A generator's engine is cooled by a fan on its crankshaft. This part encloses the fan, leads its air to the cylinder and carries the recoil starter.

- Datum: crankshaft axis and the crankcase's joint face; x sideways, z up, distances forward.
- Joint: four M6 threads at radius 108 mm, at 20°, 160°, 240° and 300° from x; 8 mm dowels round the first two. Below z = 62 mm it meets a rim 200 mm across.
- Above that, air must enter a way from x = -76 to 60 mm, up to z = 175 mm. The cylinder's fins reach up to 14 mm forward into it below z = 167 mm; the topmost reaches only 5 mm forward, but to within 1.5 mm of its sides and top.
- Fan: 170 mm across, eye 108 mm, blades from 65 to 89 mm forward. About 3 m³ a minute.
- A starter cup, 71 mm across, reaches 111 mm forward.
- The starter seats 103 mm forward on three M6 bolts at radius 82 mm, one at the top. Its case, 146 mm across, covers the fan's eye; slots in it let air in past the reel, through about 4,000 mm². Rope pull: 250 N.
- Hot cylinder behind; rain and dust.
- 30,000 a year.

Drum, air duct and starter mount want to be one stiff piece, since the starter's pawls must meet a cup on the crankshaft. A380 die casting gives that with 2.5 mm walls, stands the heat beside the cylinder and takes threads directly. At 30,000 a year the die pays.

- **Drum.** It is 200 mm across at the joint, like the rim it meets. Its front wall clears the blades by 4.5 mm.
- **Duct.** From the drum a sloping roof climbs to z = 175 mm inside, so the air turns up toward the cylinder without a step.
- **Inlet.** The hole is 124 mm wide. Less the starter cup, 8,100 mm² remain: 0.05 m³/s gives about 6 m/s.
- **Starter bosses.** They stand 7 mm proud of the front. The starter's case covers the inlet, and this gap lets air in all round it. The gap opens about 3,000 mm², which alone would mean 17 m/s; with the 4,000 mm² through the case's slots, the air comes in at about 7 m/s.
- **Joint.** Four ears, 7 mm thick, take the bolts. Two dowels centre the cover on the crankshaft.

The joint has 0.5 mm of stock and is faced; holes and threads are then machined.

CAD program (CadQuery, mm):

```python
"""Fan cover.

The origin is on the crankshaft axis, 49 mm behind the joint face: x to the right seen from the front, -y forward, z up.
"""

import math
import cadquery as cq


def polar(r, angle, at=(0, 0)):
    return at[0] + r * math.cos(math.radians(angle)), at[1] + r * math.sin(math.radians(angle))


def circle_of(count, r, start=0, at=(0, 0)):
    return [polar(r, start + k * 360 / count, at) for k in range(count)]


STOCK = 0.5
CLEAR = {3: 3.4, 3.5: 3.9, 4: 4.5, 4.2: 4.6, 5: 5.5, 6: 6.6, 8: 9}  # clearance hole for each screw
FAR = 300  # beyond the part
CASE_DOWEL = (6.4, 8, 8)
SHROUD_X = (-76, 60)
CUP_Y = (-108, -48)
FAN_COVER_D, FAN_COVER_Y, FAN_INLET, COWL_T = 200, -145, 124, 2.5
FAN_JOINT_Y = -49
FAN_EAR_T = 7
FAN_COVER_BOLTS = [polar(108, a) for a in (20, 160, 240, 300)]
FAN_DOWELS = FAN_COVER_BOLTS[:2]
SHROUD_Z = (64.5, 175)
STARTER_BOLTS = circle_of(3, 82, 90)
STARTER_Y = (-152, -188)


def across(y):
    """A workplane across Y, drawn in (x, z) and extruded towards -Y."""
    return cq.Workplane("XZ", origin=(0, y, 0))


def link(plane, a, b, d, d_b=None):
    """Two circles and the tangents between them."""
    ra, rb = d / 2, (d_b or d) / 2
    way, spread = math.degrees(math.atan2(b[1] - a[1], b[0] - a[0])), math.degrees(math.acos((ra - rb) / math.dist(a, b)))
    round_a = [polar(ra, way + turn, a) for turn in (spread, 180, -spread)]
    round_b = [polar(rb, way + turn, b) for turn in (-spread, 0, spread)]
    return (
        plane.moveTo(*round_a[0])
        .threePointArc(round_a[1], round_a[2])
        .lineTo(*round_b[0])
        .threePointArc(round_b[1], round_b[2])
        .close()
    )


def fan_cowl(by):
    """The drum round the fan and the duct to the fins, or what lies that far inside them."""
    face, top, front = FAN_JOINT_Y + STOCK, SHROUD_Z[1] + COWL_T, FAN_COVER_Y + 6 + by
    drum = (
        across(face)
        .circle(FAN_COVER_D / 2 - by)
        .extrude(face - FAN_COVER_Y - by, taper=1.2)
        .faces("<Y")
        .edges()
        .fillet(9 - by)
    )

    bends = [
        (face - 15 + by / 2, top - 1 - by, 10 - by),
        (CUP_Y[0] - 4 + by / 2, 108 - by, 10 + by),
        (front, 106 - by, 8 - by),
    ]
    slope = (
        cq.Workplane("YZ", origin=(-FAR, 0, 0))
        .polyline([(face, 30), (face, top - by)] + [(y, z) for y, z, r in bends] + [(front, 30)])
        .close()
        .extrude(2 * FAR)
    )
    for y, z, r in bends:
        slope = slope.edges(cq.selectors.NearestToPointSelector((0, y, z))).fillet(r)

    x0, x1 = SHROUD_X[0] - COWL_T + by, SHROUD_X[1] + COWL_T - by
    duct = (
        across(face)
        .center((x0 + x1) / 2, (40 + FAR) / 2)
        .rect(x1 - x0, FAR - 40)
        .extrude(face - FAN_COVER_Y, taper=1.2)
        .intersect(slope)
    )
    return drum, duct


def fan_cover_casting():
    face = FAN_JOINT_Y + STOCK
    drum, duct = fan_cowl(0)
    body = drum.union(duct)
    for at in FAN_COVER_BOLTS:
        ear = link(across(face), at, (0.9 * at[0], 0.9 * at[1]), 14, 14.5)
        body = body.union(ear.extrude(STOCK + FAN_EAR_T, taper=2))
    for at in STARTER_BOLTS:
        boss = across(FAN_COVER_Y + 1).center(*at).circle(12 / 2)
        body = body.union(boss.extrude(FAN_COVER_Y + 1 - STARTER_Y[0], taper=2))
    for hollow in fan_cowl(COWL_T):
        body = body.cut(hollow)
    return body.cut(across(FAN_COVER_Y + COWL_T).circle(FAN_INLET / 2).extrude(COWL_T, taper=6))


result = (
    fan_cover_casting()
    .cut(across(0).rect(2 * FAR, 2 * FAR).extrude(-FAN_JOINT_Y))
    .cut(across(FAN_JOINT_Y).pushPoints(FAN_COVER_BOLTS).circle(CLEAR[6] / 2).extrude(FAN_EAR_T))
    .cut(across(FAN_JOINT_Y).pushPoints(FAN_DOWELS).circle((CASE_DOWEL[1] + 0.03) / 2).extrude(5.5))
    .cut(
        across(FAN_COVER_Y + COWL_T)
        .pushPoints(STARTER_BOLTS)
        .circle(6 / 2)
        .extrude(FAN_COVER_Y + COWL_T - STARTER_Y[0])
    )
)
```
